- Main deck of a small quadcopter: clamps two 4 mm arms from above, carries the circuit boards and takes away their heat.
- Datum: centre line, midway between rotor rows; y to the rear, in mm.
- Arm bolt sleeves 9.96 mm at (±20, -25.5), under 12.6 mm heads; dowels 2.5 mm at (±7.5, -25.5).
- Boards: M2 screws on 20 mm squares centred at y = -25.5 and y = 15.
- Roof posts: M2 screws at (±9.5, -5.5) and (±8, 36).
- Heat pads: two of 4 × 14 mm at (±10.8, -25.5), bringing about 2 W; one of 12 × 18 mm at (0, 18.4), bringing up to 5.4 W from the video transmitter.
- Three 0.8 mm wires pass down through the deck near y = 0.
- Each arm brings 18.8 N of lift and 1.15 N m of roll at its bolt.
- Lightness matters; 2,000 a year.

Strength, heat flow and weight together point to aluminium: 7075-T6, 1.5 mm thick, milled and anodised. A laminate would hold the boards but not spread their heat.

On the centre line the moment grows to at most 1.15 + 18.8 × 0.02 = 1.53 N m. With a like plate under the arms, 5.5 mm away, that gives 1,530 / 5.5 = 278 N of compression. The metal around the front window is 23 mm long there, so the stress is about 8 MPa.

That leaves room for two windows. One, 9 × 13 mm, lies between the front heat pads. The other, 10 × 9.5 mm, lets the three wires through and stops short of the rear pad.

The ears reach x = 28.6 to support the bolt heads. Behind them the deck is a strip with its edges at about x = ±11 to ±12, swelling to about ±13 beside the rear board's screws to keep metal round the holes. Sleeve holes of 10.05 mm and dowel holes of 2.55 mm slip on without letting the arms swing noticeably.

CAD program (FreeCAD, mm):

```python
"""Middle plate."""

import math

import FreeCAD as App
import Part
from FreeCAD import Vector

STACK_Y = -25.5  # middle of the front boards, and line of the arm bolts
VIDEO_Y = 15  # middle of the video board
BOARD_PITCH = 20  # 20 x 20 board standard
BOLT = (20, STACK_Y)
MID_POST = (9.5, -5.5)
REAR_POST = (8, 36)
M2_CLEAR = 2.2
PLATE_T = 1.5
DOWEL = (7.5, STACK_Y)
DOWEL_HOLE = 2.55
BOLT_HOLE = 10.05
EAR = [(28.6, STACK_Y - 7.6, 7.2), (28.6, STACK_Y + 7.6, 7.2)]
MIDDLE_EDGE = [(12.9, -38.4, 2.8), (12.9, -34, 1.2), *EAR, (14, -14.5, 9), (11.8, 0.5, 8), (13.3, 5, 6), (11.8, 9.5, 8), (11.8, 20.5, 8), (13.3, 25, 6), (11, 30, 8), (11, 39, 3)]
MIDDLE_WINDOWS = [(5, -2, 7.5), (4.5, -32, -19)]  # half width, from, to


def both_sides(points):
    return [*points, *((-x, *rest) for x, *rest in reversed(points))]


def square(y):
    return [(i * BOARD_PITCH / 2, y + j * BOARD_PITCH / 2) for j in (-1, 1) for i in (1, -1)]


def outline(corners):
    """A closed outline through corners (x, y, radius)."""
    points = [Vector(x, y, 0) for x, y, r in corners]
    arcs = []
    for i, (x, y, r) in enumerate(corners):
        corner = points[i]
        back = (points[i - 1] - corner).normalize()
        ahead = (points[(i + 1) % len(points)] - corner).normalize()
        half = back.getAngle(ahead) / 2
        tangent = r / math.tan(half)
        inward = (back + ahead).normalize()
        middle = corner + inward * (r / math.sin(half) - r)
        arcs.append((corner + back * tangent, middle, corner + ahead * tangent))
    edges = []
    for i, (start, middle, end) in enumerate(arcs):
        edges.append(Part.LineSegment(arcs[i - 1][2], start).toShape())
        edges.append(Part.Arc(start, middle, end).toShape())
    return Part.Face(Part.Wire(edges))


def oblong(x0, x1, y0, y1, r):
    return [(x0, y0, r), (x1, y0, r), (x1, y1, r), (x0, y1, r)]


def holes(points, diameter):
    return [Part.makeCylinder(diameter / 2, PLATE_T, Vector(x, y, 0)) for x, y in points]


plate = outline(both_sides(MIDDLE_EDGE)).extrude(Vector(0, 0, PLATE_T))
cuts = []
for half, y0, y1 in MIDDLE_WINDOWS:
    cuts.append(outline(oblong(-half, half, y0, y1, 2)).extrude(Vector(0, 0, PLATE_T)))
cuts += holes(both_sides([BOLT]), BOLT_HOLE)
cuts += holes(both_sides([DOWEL]), DOWEL_HOLE)
cuts += holes([*square(STACK_Y), *square(VIDEO_Y), *both_sides([MID_POST, REAR_POST])], M2_CLEAR)

result = plate.cut(cuts)
Part.show(result)
```
